Pushed by a screw, this jaw of a drill press vise slides 76 mm on two flat ways, 10 mm thick and 26 mm apart, and presses work against a fixed jaw with 4.5 kN. Taking x back from the seat of its gripping plate and z up from the ways, it meets that plate (76 mm wide, top at z = 20, two M4 screws 40 mm apart at z = 10.5); the screw's 9.7 mm tip at z = 10, with a 4 mm collar and then a neck 6 mm in diameter and 6.5 mm long; a steel horseshoe 16.5 mm wide and 4.76 mm thick, which enters from below, reaches z = 12 and draws the jaw back with up to 4.3 kN; and a hold-down plate under the ways, on two M5 screws 15 mm apart at x = 6. At full opening a boss stands at x = 30; chips and oil are usual, and the yearly need is 20,000.

Thrust, pull and guidance all meet in this block, which suits a casting: grey iron EN-GJL-200 with 1.5° of draft from one flat parting, painted and then milled where it slides.

The tongue is 25.8 mm wide, for 0.2 mm of play between the ways. It is 10.15 mm deep, 0.15 mm more than the ways, so the hold-down plate can be screwed tight without locking the jaw.

The screw's tip enters a 10 mm socket, 16.5 mm deep. That takes collar and neck with 6 mm of guidance behind them, and leaves 6.5 mm of iron before the seat. The horseshoe's pocket is 5 mm wide and open below. The body is 18 mm deep, but a pad at the middle runs back to 23 mm, leaving a 6.7 mm wall behind the pocket to take the pull.

CAD program (FreeCAD, mm):

```python
"""Sliding jaw. X runs forward from the seat of the gripping plate, so the jaw lies at negative x; z runs up from the table, 25 mm below the ways."""

from math import radians, sqrt, tan
import FreeCAD as App
import Part
from FreeCAD import Vector

JAW_W, JAW_TOP = 76, 45
LEDGE_Z = 43  # cast shoulders behind the machined jaw tops
AXIS_Z = 35  # height of the lead screw
STOCK = 2  # machining stock on the castings
DRAFT, JAW_DRAFT = 3, 1.5
EDGE_R = 1
CORNER_R = 1.5
BASE_W = 136
WAY_Z = 25
GAP_W = 26
RUNNER_Z = 15
PLATE_H = 19
PLATE_Z = JAW_TOP - PLATE_H / 2
PLATE_HOLES = 40
PLATE_SCREW = 4
PLATE_DRILL = 13
JAW_L, JAW_TOP_L, PAD_L, PAD_W = 18, 14, 23, 27
TONGUE_W = GAP_W - 0.2
TONGUE_Z = RUNNER_Z - 0.15  # gives the hold-down plate its play
SOCKET_D, SOCKET_DEPTH = 10, 16.5  # the screw's greased tip pushes on its floor
KEEPER_HOLES = 15
KEEPER_SCREW = 5
KEEPER_DRILL = 13
KEEPER_SCREW_X = -6
COLLAR_L = 4
RETAINER_TOP = 2
END_PLAY = 0.5
POCKET_L, POCKET_W, POCKET_TOP = 21, 5, AXIS_Z + RETAINER_TOP + 0.3  # the horseshoe's pocket, which the hold-down plate shuts
POCKET_X = SOCKET_DEPTH - PAD_L - COLLAR_L - END_PLAY - POCKET_W / 2


def lean(height, angle=DRAFT):
    return height * tan(radians(angle))


def make_plan(half, z, inset):
    """Outline of the jaw at height z, drawn in by inset; the corner arcs keep their centres."""
    back, front = -JAW_L + inset, STOCK - inset
    pad_back, pad_half = -PAD_L + inset, PAD_W / 2 - inset
    half = half - inset
    outline = [
        Vector(back, -half, z),
        Vector(front, -half, z),
        Vector(front, half, z),
        Vector(back, half, z),
        Vector(back, pad_half, z),
        Vector(pad_back, pad_half, z),
        Vector(pad_back, -pad_half, z),
        Vector(back, -pad_half, z),
    ]
    arcs = []
    for i, corner in enumerate(outline):
        before = outline[i - 1] - corner
        after = outline[(i + 1) % len(outline)] - corner
        inner = before.cross(after).z > 0
        radius = CORNER_R + inset if inner else CORNER_R - inset
        before.normalize()
        after.normalize()
        arcs.append((
            corner + before * radius,
            corner + (before + after) * (radius * (1 - sqrt(0.5))),
            corner + after * radius,
        ))
    edges = []
    for i, (start, middle, end) in enumerate(arcs):
        edges.append(Part.Arc(start, middle, end).toShape())
        edges.append(Part.LineSegment(end, arcs[(i + 1) % len(arcs)][0]).toShape())
    return Part.Wire(edges)


def make_tongue_plan(z, inset):
    x0, x1 = -PAD_L + inset, -inset
    y = TONGUE_W / 2 + STOCK - inset
    return Part.makePolygon([
        Vector(x0, -y, z), Vector(x1, -y, z), Vector(x1, y, z), Vector(x0, y, z), Vector(x0, -y, z),
    ])


def make_jaw_casting():
    parting = WAY_Z - STOCK
    half = JAW_W / 2 + lean(JAW_TOP - parting, JAW_DRAFT)
    top = JAW_TOP + STOCK
    body = Part.makeLoft(
        [make_plan(half, parting, 0), make_plan(half, top, lean(top - parting, JAW_DRAFT))],
        True,
        True,
    )

    profile = Part.makePolygon([
        Vector(-PAD_L, -half, LEDGE_Z),
        Vector(-JAW_TOP_L, -half, LEDGE_Z),
        Vector(lean(2 * STOCK) - JAW_TOP_L, -half, LEDGE_Z + 2 * STOCK),
        Vector(-PAD_L, -half, LEDGE_Z + 2 * STOCK),
        Vector(-PAD_L, -half, LEDGE_Z),
    ])
    shoulder = Part.Face(profile).extrude(Vector(0, 2 * half, 0))
    root = Vector(-JAW_TOP_L, 0, LEDGE_Z)
    shoulder = shoulder.makeFillet(
        EDGE_R, [e for e in shoulder.Edges if e.CenterOfMass.distanceToPoint(root) < 1e-4]
    )

    tongue_h = WAY_Z - TONGUE_Z
    tongue = Part.makeLoft(
        [make_tongue_plan(parting - tongue_h, lean(tongue_h, JAW_DRAFT)), make_tongue_plan(parting, 0)],
        True,
        True,
    )
    return body.cut(shoulder).fuse(tongue)


# seat, top, soles and tongue are machined
machined = Part.makeBox(
    PAD_L + STOCK, BASE_W, JAW_TOP - WAY_Z, Vector(-PAD_L - STOCK, -BASE_W / 2, WAY_Z)
).fuse(
    Part.makeBox(
        PAD_L + STOCK, TONGUE_W, WAY_Z - TONGUE_Z, Vector(-PAD_L - STOCK, -TONGUE_W / 2, TONGUE_Z)
    )
)
socket = Part.makeCylinder(SOCKET_D / 2, SOCKET_DEPTH, Vector(-PAD_L, 0, AXIS_Z), Vector(1, 0, 0))
plate_holes = [
    Part.makeCylinder(PLATE_SCREW / 2, PLATE_DRILL, Vector(0, y, PLATE_Z), Vector(-1, 0, 0))
    for y in (-PLATE_HOLES / 2, PLATE_HOLES / 2)
]
keeper_holes = [
    Part.makeCylinder(KEEPER_SCREW / 2, KEEPER_DRILL, Vector(KEEPER_SCREW_X, y, TONGUE_Z))
    for y in (-KEEPER_HOLES / 2, KEEPER_HOLES / 2)
]

x0, x1 = POCKET_X - POCKET_W / 2, POCKET_X + POCKET_W / 2
y1 = (POCKET_L - POCKET_W) / 2
pocket_plan = Part.Wire([
    Part.LineSegment(Vector(x1, -y1, TONGUE_Z), Vector(x1, y1, TONGUE_Z)).toShape(),
    Part.Arc(
        Vector(x1, y1, TONGUE_Z), Vector(POCKET_X, POCKET_L / 2, TONGUE_Z), Vector(x0, y1, TONGUE_Z)
    ).toShape(),
    Part.LineSegment(Vector(x0, y1, TONGUE_Z), Vector(x0, -y1, TONGUE_Z)).toShape(),
    Part.Arc(
        Vector(x0, -y1, TONGUE_Z), Vector(POCKET_X, -POCKET_L / 2, TONGUE_Z), Vector(x1, -y1, TONGUE_Z)
    ).toShape(),
])
pocket = Part.Face(pocket_plan).extrude(Vector(0, 0, POCKET_TOP - TONGUE_Z))

result = make_jaw_casting().common(machined)
for tool in [socket] + plate_holes + keeper_holes + [pocket]:
    result = result.cut(tool)
result = result.removeSplitter()
Part.show(result)
```
